- Carries one overhung drive wheel and turns it from a chain sprocket inside the hull.
- Datum: outer face of the hull wall, outward positive, mm.
- Bearings 30 x 62 x 16 at −84 to −68 and −14 to 2.
- Seal for a 40 mm shaft at 6 to 13, pushed on from the wheel side.
- Splash disc, bore 34, at 18 to 30.
- Wheel hub, bore 25, at 112 to 158, key 8 x 7 x 40; then a 3 mm washer and an M20 x 1.5 nut 24 high. Wheel centre at 126.
- Sprocket, bore 30, at −136.4 to −98.4, key 8 x 7 x 32. Sprocket, spacers and bearing rings must be clamped as one stack from the inner end.
- Peak loads: 1.72 kN vertical at the wheel, 1.32 kN sideways at 240 mm radius, 150 N m torque, 1.95 kN chain pull.
- 47 rpm, mud and water outside; 400 a year.

Side force at the tyre governs: 1.32 kN x 0.24 m gives 317 N m, and the vertical load brings it to about 340 N m at the hub. The keyed 25 mm seat has a section modulus near 1250 mm³, so it sees about 270 MPa. Tempered 42CrMo4 bar yields at more than twice that; its life under repeated turns is to be tested.

The shaft is turned, 322 mm long, with its largest diameter at the seal. The outer bearing stops against that 40 mm land, and everything inboard is clamped to it by an M10 thread in the end. The shaft ends at −135, 1.4 mm short of the sprocket, so the clamp bears on the stack.

The corner between the outer bearing's seat and the land has a 0.6 mm radius, because a sharp one would start a crack: at 2 mm the bending reaches 317 + 1.72 x 124 = 530 N m, or 200 MPa in the 30 mm section before the notch adds to it, and it reverses with every turn. The radius clears the 1 mm corner of the bearing's ring. It still leaves a notch factor of about 2.8, so some 560 MPa at peak load, and the test of the shaft's life must cover this corner too.

Between the bearings the shaft drops to 29.56 mm, so the outer bearing, once pressed past the inner seat, moves freely up to its own ground 30.01 mm seat. The seal land is induction hardened and ground. A cone down to 36.5 mm opens the seal's lips as it goes on, and the cone's end face stops the splash disc. Zinc protects the unfitted surfaces.

The part in CadQuery (millimetres):

```python
"""Wheel shaft."""

import cadquery as cq

HUB_FROM, HUB_TO, HUB_BORE = 112, 158, 25
SHAFT_D, SEAL_D, SHAFT_BODY, SHAFT_FROM, SHAFT_TO = 30, 40, 34, -135, 187
BEARING_W = 16
INNER_BEARING = -84
OUTER_BEARING = -14
SEAT_D = SHAFT_D + 0.01  # the middle of k6
SPROCKET_PLAY, HUB_PLAY, SHIELD_PLAY = 0.04, 0.03, 0.05
SHIELD_Z = 18
LEAD_IN_D, LEAD_IN_L = 36.5, 4.5  # the cone that opens the seal's lips, DIN 3760
KEY_W = 8
KEY_H = 7
KEY_DEEP = 4
SPROCKET_KEY, HUB_KEY = (-116, 32), (135, 40)  # middle and length


def bores(points, d, z0, z1):
    """Upright round bars, to be taken from a part."""
    return cq.Workplane("XY", origin=(0, 0, z0)).pushPoints(points).circle(d / 2).extrude(z1 - z0)


def revolved(*points):
    """A body turned about Z from its half section (r, z)."""
    return cq.Workplane("XZ").polyline(points).close().revolve(360, (0, 0, 0), (0, 1, 0))


SHOULDER = OUTER_BEARING + BEARING_W
SHOULDER_R = 0.6  # eases the notch at the outer bearing's seat, and clears the 1 mm corner of its ring
SHIELD_L = 12
THREAD_FROM, SHAFT_TAP = HUB_TO - 1.5, 26


def shaft_profile(stock=0):
    """From the inner end to the nut's thread; stock: what the lathe leaves on the seats that are ground."""
    seat, land, body, hub, slip = SEAT_D / 2 + stock, SEAL_D / 2 + stock, (SHAFT_BODY - SHIELD_PLAY) / 2, (HUB_BORE - HUB_PLAY) / 2, (SHAFT_D - SPROCKET_PLAY) / 2
    return [(slip - 1, SHAFT_FROM), (slip, SHAFT_FROM + 1), (slip, INNER_BEARING - 2), (seat, INNER_BEARING - 1), (seat, INNER_BEARING + BEARING_W + 1), (slip - 0.2, INNER_BEARING + BEARING_W + 3),
            (slip - 0.2, OUTER_BEARING - 3), (seat, OUTER_BEARING - 1), (seat, SHOULDER), (SEAL_D / 2 - 0.5, SHOULDER), (land, SHOULDER + 0.5 + stock),
            (land, SHIELD_Z - LEAD_IN_L * (2 * land - LEAD_IN_D) / (SEAL_D - LEAD_IN_D)), (LEAD_IN_D / 2, SHIELD_Z),
            (body, SHIELD_Z), (body, SHIELD_Z + SHIELD_L), (body - 0.5, SHIELD_Z + SHIELD_L + 2), (body - 0.5, HUB_FROM), (hub + 0.6, HUB_FROM), (hub, HUB_FROM + 0.6),
            (hub, THREAD_FROM - 0.8), (hub - 0.8, THREAD_FROM), (10, THREAD_FROM), (10, SHAFT_TO - 1.5), (8.5, SHAFT_TO)]


def key_plane(d, middle):
    """The floor of a keyway at +x on a shaft."""
    return cq.Plane(origin=(d / 2 - KEY_DEEP, 0, middle), xDir=(0, 0, 1), normal=(1, 0, 0))


shaft = revolved((0, SHAFT_FROM), *shaft_profile(), (0, SHAFT_TO))  # the nut's thread is M20 x 1.5
shaft = shaft.edges(
    cq.selectors.BoxSelector(
        (-SEAT_D / 2 - 1, -SEAT_D / 2 - 1, SHOULDER - 0.1),
        (SEAT_D / 2 + 1, SEAT_D / 2 + 1, SHOULDER + 0.1),
        boundingbox=True,
    )
).fillet(SHOULDER_R)
shaft = shaft.cut(bores([(0, 0)], 10, SHAFT_FROM, SHAFT_FROM + SHAFT_TAP))  # M10
shaft = shaft.cut(bores([(0, 0)], 8.5, SHAFT_FROM, SHAFT_FROM + SHAFT_TAP + 5))
for d, (middle, length) in ((SHAFT_D, SPROCKET_KEY), (HUB_BORE, HUB_KEY)):
    shaft = shaft.cut(cq.Workplane(key_plane(d, middle)).slot2D(length, KEY_W).extrude(KEY_H))

result = shaft
```
